This plate joins a robot's pedestal to the workshop floor. Measured from its centre, four M12 floor anchors stand at (±140, ±140) mm. An eight-sided steel column with a 3 mm wall is welded on top, 278 mm across its flats and 313 mm across its cut corners; the anchors' washers and a socket wrench must fit beside it. The robot weighs about 40 kg, and its drives can load the plate with 350 N m of overturning and 215 N m of twist. The whole robot should be light enough for two people to place. The floor is wet with coolant at times, and the plate may cover at most 360 mm square. We need 60 a year.

Overturning pulls on two anchors at 280 mm: 350 / 0.28 / 2 = 625 N each. That force acts 41 mm outside the column's cut corner. In a strip of 10 mm plate 80 mm wide the stress is 625 × 41 / (80 × 10² / 6) = 19 MPa, so strength is no issue. The thickness is there to keep the plate flat when the column is welded on.

The plate is laser cut from S235, which welds well. It is 320 mm square with 20 mm corners centred on the anchors, and the Ø14 holes give the M12 anchors 1 mm all round. A Ø220 opening inside the column takes out 3 kg.

Two Ø9 holes on a 250 mm circle, also inside the column, hold the plate down while its upper outside edge and anchor holes are chamfered by 0.5 mm. Those are the edges that hands touch and that paint leaves thin.

CAD program (CadQuery, mm):

```python
"""Floor plate. For four M12 anchors."""

import cadquery as cq

EDGE_BREAK = 0.5  # on the floor plate's open edges
CLEARANCE = {2.5: 2.9, 3: 3.4, 4: 4.5, 5: 5.5, 6: 6.6, 8: 9}

PLATE, FLOOR_PLATE, ANCHOR, ANCHOR_PITCH, PLATE_HOLE = 10, 320, 14, 280, 110
# inside the column; they hold the floor plate while its edge is chamfered
HOLD_DOWN, HOLD_DOWN_COUNT, HOLD_DOWN_CIRCLE, HOLD_DOWN_START = 8, 2, 250, 45

# the plate with its anchor holes, chamfered on top
plate = (
    cq.Workplane("XY")
    .box(FLOOR_PLATE, FLOOR_PLATE, PLATE, centered=(True, True, False))
    .edges("|Z")
    .fillet((FLOOR_PLATE - ANCHOR_PITCH) / 2)
    .faces(">Z")
    .workplane(origin=(0, 0, PLATE))
    .rarray(ANCHOR_PITCH, ANCHOR_PITCH, 2, 2)
    .hole(ANCHOR)
    .faces(">Z")
    .edges()
    .chamfer(EDGE_BREAK)
)

# the holes that stay sharp
result = (
    plate.faces(">Z")
    .workplane(origin=(0, 0, PLATE))
    .hole(2 * PLATE_HOLE)
    .polarArray(HOLD_DOWN_CIRCLE / 2, HOLD_DOWN_START, 360, HOLD_DOWN_COUNT)
    .hole(CLEARANCE[HOLD_DOWN])
)
```
